A moving coil turns on two steel pivots, one at each end. Design the piece that joins pivot to coil; 100,000 are needed a year.

Heights are from the insulating pad, 3 x 4 mm, on the coil's end.

- Pivot: 0.6 mm across, 2 long, its point at 3.57 mm.
- The bearing screw's end face is at 3.2 mm.
- At one end of the coil, a needle 0.2 mm thick with a 1.5 mm hole sits at 1.5 mm.
- A hairspring strip, 0.3 mm wide and centred at 2.35 mm, is soldered round it at about 0.7 mm radius.
- The coil's wire, 0.025 mm, is soldered to it too, and the current passes through.
- Light, non-magnetic, and round about the axis, so that it adds no unbalance.

Current, needle, spring and pivot stack up along one axis, which suggests a stepped round piece. Brass solders, conducts and is non-magnetic, and it is soft enough to cold head and to crimp.

The foot is 2.8 mm across and 0.5 thick, for glue below and the coil's wire above. A neck, 2 mm across, brings the shoulder to 1.5 mm, where the needle rests. The 1.4 mm stem passes the needle's hole and goes on to 2.8 mm, which leaves 0.4 to the bearing screw. The spring is soldered on it above the needle.

The socket is 0.62 mm across and 1.23 deep. A 2 mm pivot on its floor then has its point at 3.57 mm. The wall round it is 0.39 mm, and is crimped on the pivot. The steps shrink one way only, so two blows of a header form the piece without an undercut.

The model, in CadQuery:

```python
"""Pivot base. The pivot slips into the socket, and is crimped there."""

import cadquery as cq

MAGNET_Z = -5
VEE = 0.4
JEWEL_Z = 3.5
END_PLAY = 0.06
FORMER_L = 9.6
WINDING_T = 0.3
PAD_T = 0.2
FOOT_D, FOOT_T, NECK_D, NECK_L, STEM_D, STEM_L = 2.8, 0.5, 2, 1, 1.4, 1.3
PIVOT_L = 2
SOCKET_D = 0.62
PAD_Z = MAGNET_Z + FORMER_L / 2 + WINDING_T
FOOT_Z = PAD_Z + PAD_T
POINTER_Z = FOOT_Z + FOOT_T + NECK_L
PIVOT_Z = JEWEL_Z + VEE - END_PLAY / 2 - PIVOT_L
PIVOT_GRIP = POINTER_Z + STEM_L - PIVOT_Z

base = (
    cq.Workplane("XY")
    .circle(FOOT_D / 2)
    .extrude(FOOT_T)
    .faces(">Z")
    .workplane()
    .circle(NECK_D / 2)
    .extrude(NECK_L)
    .faces(">Z")
    .workplane()
    .circle(STEM_D / 2)
    .extrude(STEM_L)
    .faces(">Z")
    .workplane()
    .hole(SOCKET_D, PIVOT_GRIP)
)

result = base
```
